The screwed front end of a hydraulic cylinder guides the rod, seals it, and stops the piston at full stroke. z runs outward in mm from the face where the piston stops.

- Barrel: 50 bore to z = 25, widening to an M54 x 1.5 thread from 28 to its end at 50; 60 outside.
- An oil port of 5 diameter opens into the bore at z = 3 and must never be blocked.
- Rod: 25 diameter. An eye on it comes back to z = 63.
- Bought parts to house: bush 25 x 28 x 20, rod seal 25 x 33 x 5, pressed wiper 25 x 33 x 5, O-ring 44.6 x 3.
- 160 bar inside; the piston strikes with up to 31.4 kN. Mud outside.
- Must unscrew for new seals. 200 a year.

Rod, barrel and seals must share one axis, so I turn the gland from C45 bar and cut all its seats in one chucking. Nothing is welded to it, so the stronger steel is no problem.

The first 8 mm are only 44 mm in diameter. That leaves a ring of space in front of the oil port even with the piston against the gland. The face takes 31,400 / 860 = 37 MPa.

Next comes a 49.9 mm land that centres the gland in the bore. Its O-ring groove has a 45.2 mm root, which squeezes the 3 mm cord by 20 %. The thread lies outside the ring, away from the oil, and ends in a relief at the 60 mm flange.

Inside, the bush comes first, where oil reaches it, then the rod seal, then the wiper at the mouth. The total is 58 mm, 5 short of the rod's eye. Two 5 mm holes take a pin spanner.

The model, in OpenSCAD:

```openscad
// Gland.

$fn = 96;

SIDES = [1, -1];  // the spanner holes lie at +y and -y
STROKE = 150;  // of the piston
BARREL_D = 60;
CYL_BORE = 50;
ROD_D = 25;
CHAMBER_FLOOR = 32;
BARREL_END = 259;
SPIGOT_FIT = 0.1;
PISTON_L = 27;
RELIEF_D = 44;
PISTON_Z = CHAMBER_FLOOR + STROKE;
GLAND_Z = PISTON_Z + PISTON_L;
GLAND_NOSE = 8;
GLAND_LAND = 28;
GLAND_M = 54;
GLAND_FLANGE = 8;
GLAND_L = BARREL_END - GLAND_Z + GLAND_FLANGE;
GLAND_RING_Z = 15;  // O-ring 44.6 x 3, squeezed 20 %
GLAND_RING_D = 45.2;
GLAND_RING_W = 4.15;
ROD_BUSH_D = 28;
ROD_BUSH_L = 20;
ROD_SEAL_Z = 40;
WIPER_D = 33;
WIPER_H = 5;
ROD_GAP = 0.3;
ROD_SEAL_D = 33;
ROD_SEAL_GROOVE = 6;
RELIEF_W = 3.15;  // thread reliefs
RELIEF_DEEP = 1.1;
SPANNER_HOLE = 5;
GLAND_SPANNER = 23;

eps = 0.01;

bore = (ROD_D + ROD_GAP) / 2;
flange = GLAND_L - GLAND_FLANGE;
spigot = (CYL_BORE - SPIGOT_FIT) / 2;
edge = 1;  // outer chamfers
lead = 0.5;  // chamfers of the bush and wiper seats

// A drilled hole with its 140 degree point, from z = 0 downward.
module drilled(d, depth)
    rotate_extrude()
        polygon([[0, eps], [0, -depth - d / 2 * tan(20)], [d / 2, -depth], [d / 2, eps]]);

// Half section of a 45 degree lead-in, opening downward at z = 0.
module lead_in(r)
    polygon([[0, -eps], [r + lead + eps, -eps], [r, lead], [0, lead]]);

module profile()
    difference() {
        polygon([
            [bore, 0], [RELIEF_D / 2, 0], [RELIEF_D / 2, GLAND_NOSE],
            [spigot - edge, GLAND_NOSE], [spigot, GLAND_NOSE + edge],
            [spigot, GLAND_LAND + 6],
            [GLAND_M / 2 - edge, GLAND_LAND + 6], [GLAND_M / 2, GLAND_LAND + 6 + edge],
            [GLAND_M / 2, flange], [BARREL_D / 2, flange],
            [BARREL_D / 2, GLAND_L - edge], [BARREL_D / 2 - edge, GLAND_L],
            [bore, GLAND_L]
        ]);
        // inner radius, outer radius, z, length
        for (g = [
            [GLAND_RING_D / 2, CYL_BORE, GLAND_RING_Z, GLAND_RING_W],
            [GLAND_M / 2 - RELIEF_DEEP, CYL_BORE, flange - RELIEF_W, RELIEF_W],
            [0, ROD_BUSH_D / 2, 0, ROD_BUSH_L],
            [0, ROD_SEAL_D / 2, ROD_SEAL_Z, ROD_SEAL_GROOVE],
            [0, WIPER_D / 2, GLAND_L - WIPER_H, WIPER_H]
        ])
            translate([g[0], g[2]])
                square([g[1] - g[0], g[3]]);
        lead_in(ROD_BUSH_D / 2);
        translate([0, GLAND_L])
            mirror([0, 1])
                lead_in(WIPER_D / 2);
    }

difference() {
    rotate_extrude()
        profile();
    for (s = SIDES)
        translate([0, s * GLAND_SPANNER, GLAND_L])
            drilled(SPANNER_HOLE, 5);
}
```
